- Ties a spiral strip to the top of a whisk's handle. Datum: the inside face of the top cap, depths downward.
- Cap: 19.64 mm inside, rim at 4.7 mm. Four notches in the rim, 90° apart, are 2.8 mm wide and reach up to 2.2 mm. The handle tube round it has a 21.2 mm bore.
- Strip: 3.5 × 1 mm, with a head 7 mm wide and 3 mm high that bears on the cap.
- Spring: 12.2 mm inside, 14 mm outside, 5 to 12.5 N.
- A 17 mm plastic tube round the spring needs holding at its upper end.
- End stop: a cup's flat top, with a 6.4 mm countersink, arrives at 6.2 mm with up to 100 N.
- Torque from the strip: up to 300 N mm, both ways.
- 70 °C wash; 300,000 a year.

Five neighbours meet here, so one acetal moulding serves them all. Its 19.74 mm body is a 0.1 mm press in the cap.

The web is 3 mm thick, the same as the strip's head, so the head lies in its pocket flush under the cap. The cap then takes the thrust directly. Below the pocket a 3.7 × 1.1 mm slot runs on through a boss. The strip's shoulders rest on the boss when the pull reverses.

The boss is 8 mm across at its root and 3.2 mm long, so it meets the cup at 6.2 mm. The spring seats on the web around it. A skirt 4 mm deep, 16.9 mm inside, grips the plastic tube.

A press fit alone might slip in turning, so four ribs, 2.5 mm wide, stand in the cap's notches. They end 0.5 mm short of the notch floors, so the body seats on the cap first.

CAD program (CadQuery, mm):

```python
"""Rod anchor. Pressed into the top cap. It holds the spring guide, seats the spring, and has the rod's head in its slot, under the cap.

Z = 0 is the underside of the web and Z points up, so the cap's inside face is at Z = 3."""

import cadquery as cq

LENGTH = 344
STROKE = 80
SHEET = 0.4  # wall of the handle tube
TIGHT, STEEL_TIGHT = 0.1, 0.04  # press fits on a diameter, in plastic and in steel
PLAY, EDGE = 0.2, 0.3  # running fit on a diameter, and lead-in
ROOT = 0.6
HANDLE_D, HANDLE_L = 22, 137
CAP_H = 5.5
TOP_SHEET = 0.8
KEYS, KEY_W, KEY_DEPTH, KEY_SHORT = 4, 2.5, 2.5, 0.5  # the anchor's ribs sit in notches of the top cap
HANDLE_Z = LENGTH - HANDLE_L
TUBE_R = HANDLE_D / 2 - SHEET
CAP_R = TUBE_R + STEEL_TIGHT / 2
BUSH_L = 32
SOCKET_L = 7.5
FLANK_H = 4.5
NUT_Z = HANDLE_Z + BUSH_L
WAIST_H = SOCKET_L + FLANK_H
NUT_H = WAIST_H + FLANK_H
ANCHOR_WEB, ANCHOR_H, BOSS_D = 3, 7, 8
GUIDE_D = 17
CUP_FLOOR = 1.5
ANCHOR_Z = LENGTH - TOP_SHEET - ANCHOR_WEB  # underside of the anchor's web
ANCHOR_R = CAP_R - TOP_SHEET + TIGHT / 2
CUP_Z = NUT_Z + NUT_H + CUP_FLOOR  # top of the thrust cup
BOSS_L = ANCHOR_Z - CUP_Z - STROKE  # the boss meets the cup at the end of the stroke
ROD_W = 3.5
ROD_T = 1
TEE_W, TEE_H = 7, 3  # its T-shaped head


boss, seat, skirt = BOSS_D / 2, (GUIDE_D - TIGHT) / 2, ANCHOR_WEB - ANCHOR_H
anchor = (
    cq.Workplane("XZ")
    .polyline([(0, -BOSS_L), (boss - EDGE, -BOSS_L), (boss, 0), (seat, 0), (seat, skirt + 1), (seat + EDGE, skirt),
               (ANCHOR_R, skirt), (ANCHOR_R, ANCHOR_WEB - 1), (ANCHOR_R - ROOT, ANCHOR_WEB), (0, ANCHOR_WEB)])
    .close()
    .revolve(360, (0, 0, 0), (0, 1, 0))
    .edges(cq.selectors.RadiusNthSelector(1))  # root of the boss
    .fillet(ROOT)
)

ribs = (
    cq.Workplane("XY", origin=(0, 0, skirt))
    .polarArray(TUBE_R - PLAY - KEY_W / 4, 0, 360, KEYS)
    .rect(KEY_W / 2, KEY_W)
    .extrude(ANCHOR_H + TOP_SHEET - CAP_H + KEY_DEPTH - KEY_SHORT, taper=1)
)
anchor = anchor.union(ribs)

for width, depth in ((TEE_W, TEE_H), (ROD_W, ANCHOR_H)):
    slot = (
        cq.Workplane("XY", origin=(0, 0, ANCHOR_WEB))
        .rect(width + PLAY, ROD_T + PLAY / 2)
        .extrude(-depth)
    )
    anchor = anchor.cut(slot)

result = anchor
```
